- Closes the top of a robot's round turret, over an upright motor. 400 a year.
- Datum: the turret's axis and its top face; y forward, x right.
- Top face: a ring from Ø178 to Ø210, with a gasket 0.8 mm thick when squeezed.
- Motor: centred at y -51. It is 60 mm square up to 10 mm above the face, then Ø44.4 up to 38 mm. Its two cable sockets reach 29 mm to the left of its axis, up to 21 mm above the face.
- Above, between x -86 and 16, the arm leans back at its stop. Its underside is 5 mm above the face at y 105 and rises backward at 20°.
- An M8 eye bolt with 15 mm of thread, at x 80, y -6, holds hoses only, under 50 N.
- Holds 5 mbar; solvent and overspray outside.

The arm's path shapes this cover. From 4 mm above the turret's face at the front, the top slopes up at 19.5°, just under the arm, to 57 mm over the motor. On the right, where nothing tall stands, it steps down to 40 mm and takes the eye bolt in a Ø22 boss, 24 mm deep, so the thread stays blind.

A shell of this form suits a sand casting in A356, poured open side down. Walls are about 5.5 mm and lean inward for the mould. Only the rim, the holes and the screw seats are machined.

Nine M5 screws on radius 97 press the gasket through an 8 mm flange, each in a groove in the wall. None stands between 50° and 130° at the front: there the cover falls to about 6 mm in height at the screw circle, less than the flange alone.

The model, in CadQuery:

```python
"""Turret cover, where it stands on the robot: the turret's top face is at z = 225."""

import math
import cadquery as cq

STOCK = 2.5  # on faces that are machined
DRAFT = 1.5
COVER_WALL, COVER_FLANGE = 4.5, 8
GASKET = 0.8
DRUM_R = 105
DRUM_RIM = 225
COVER_TOP, COVER_STEP, COVER_STEP_X, COVER_NOSE, COVER_SLOPE = 282, 265, 64, 229, 19.5
COVER_SCREW_R, COVER_SCREW_ANGLES = 97, (-162, -126, -90, -58, -35, 12, 50, 130, 165)
EYE_BOLT_AT, EYE_BOLT_THREAD = (80, -6), 15  # it carries the hoses only
PITCH = {8: 1.25}
CLEARANCE = {5: 5.5}
COUNTERBORE = {5: 10}


def tan(degrees):
    return math.tan(math.radians(degrees))


def polar(r, degrees):
    return r * math.cos(math.radians(degrees)), r * math.sin(math.radians(degrees))


def groove_profile(radius, grown=0):
    """A groove's section, open toward x, with its sides moved outward by grown."""
    slope = 3 / (30 + radius)
    back = -radius - grown
    near = radius + grown * (math.hypot(1, slope) - slope)
    far = radius + 3 + grown * math.hypot(1, slope)
    return (
        cq.Sketch()
        .polygon([(back, -near), (30, -far), (30, far), (back, near), (back, -near)])
        .vertices("<X")
        .fillet(radius - 0.3 + grown)
    )


def groove(radius, start, end):
    """The channel in a cover's wall that leads to a screw; it opens outward and widens on the way up."""
    height = end - start
    top = groove_profile(radius, height * tan(DRAFT)).moved(cq.Location(cq.Vector(0, 0, height)))
    return (
        cq.Workplane("XY", origin=(COVER_SCREW_R, 0, DRUM_RIM + start))
        .placeSketch(groove_profile(radius), top)
        .loft(ruled=True)
    )


COVER_GRIP = GASKET + COVER_FLANGE


def turret_cover_body(wall, bottom):
    """Tall over the motor, a step lower on the right, and sloping at the front to let the arm lean back to its stop."""
    r = DRUM_R - wall
    body = (
        cq.Workplane("XZ")
        .polyline([
            (0, bottom),
            (r, bottom),
            (r - 1.2, COVER_TOP - 14 - wall / 2),
            (r - 14 + wall / 2, COVER_TOP - wall),
            (0, COVER_TOP - wall),
        ])
        .close()
        .revolve(360, (0, 0, 0), (0, 1, 0))
        .edges("%CIRCLE and (not <Z)")
        .fillet(3)
    )
    step = COVER_STEP - wall
    above_step = (
        cq.Workplane("XZ", origin=(0, DRUM_R + 10, 0))
        .polyline([
            (COVER_STEP_X - wall, step),
            (DRUM_R - 12 - wall / 2, step),
            (DRUM_R + 8 - wall * 1.5, step - 19),
            (150, step - 19),
            (150, 300),
            (COVER_STEP_X - 28 - wall, 300),
            (COVER_STEP_X - 1 - wall, step + 8),
        ])
        .close()
        .extrude(2 * DRUM_R + 20)
        .edges(cq.selectors.BoxSelector((0, -1, step - 1), (DRUM_R, 1, step + 9)))
        .fillet(3)
    )
    nose = COVER_NOSE - 1.1 * wall
    above_nose = (
        cq.Workplane("YZ", origin=(-DRUM_R - 10, 0, 0))
        .polyline([
            (DRUM_R + 10, nose - 10 * tan(COVER_SLOPE)),
            (DRUM_R + 10, 300),
            (DRUM_R - (300 - nose) / tan(COVER_SLOPE), 300),
        ])
        .close()
        .extrude(2 * DRUM_R + 20)
    )
    return body.cut(above_step).cut(above_nose)


def grooved(body, radius, start, end):
    tool = groove(radius, start, end)
    for angle in COVER_SCREW_ANGLES:
        body = body.cut(tool.rotate((0, 0, 0), (0, 0, 1), angle))
    return body


def make_turret_cover():
    """A hollow casting, machined."""
    skin = grooved(turret_cover_body(0, DRUM_RIM + GASKET - STOCK), 6.5, COVER_GRIP + 1.5, 70)
    room = grooved(turret_cover_body(COVER_WALL + 1, DRUM_RIM - 2 * STOCK), 6.5 + COVER_WALL - 0.5, -3 * STOCK, 70)
    eye_bolt_boss = cq.Workplane("XY", origin=(*EYE_BOLT_AT, COVER_STEP)).circle(22 / 2).extrude(-24)
    cover = skin.cut(room.cut(eye_bolt_boss))

    # A cover is faced on its rim, drilled, and spot-faced at the foot of each groove.
    rim = cq.Workplane("XY", origin=(0, 0, DRUM_RIM + GASKET)).circle(DRUM_R + 5).extrude(-2 * STOCK)
    cover = (
        cover.cut(rim)
        .copyWorkplane(cq.Workplane("XY", origin=(0, 0, DRUM_RIM + COVER_GRIP + 2)))
        .pushPoints([polar(COVER_SCREW_R, a) for a in COVER_SCREW_ANGLES])
        .cboreHole(CLEARANCE[5], COUNTERBORE[5], 2, COVER_FLANGE + 2)
    )

    # Eye bolt: the thread, and the tap drill below it
    thread = EYE_BOLT_THREAD + 2
    return (
        cover.copyWorkplane(cq.Workplane("XY", origin=(0, 0, COVER_STEP)))
        .pushPoints([EYE_BOLT_AT])
        .cboreHole(8 - PITCH[8], 8, thread, thread + 2 * PITCH[8])
    )


result = make_turret_cover()
```
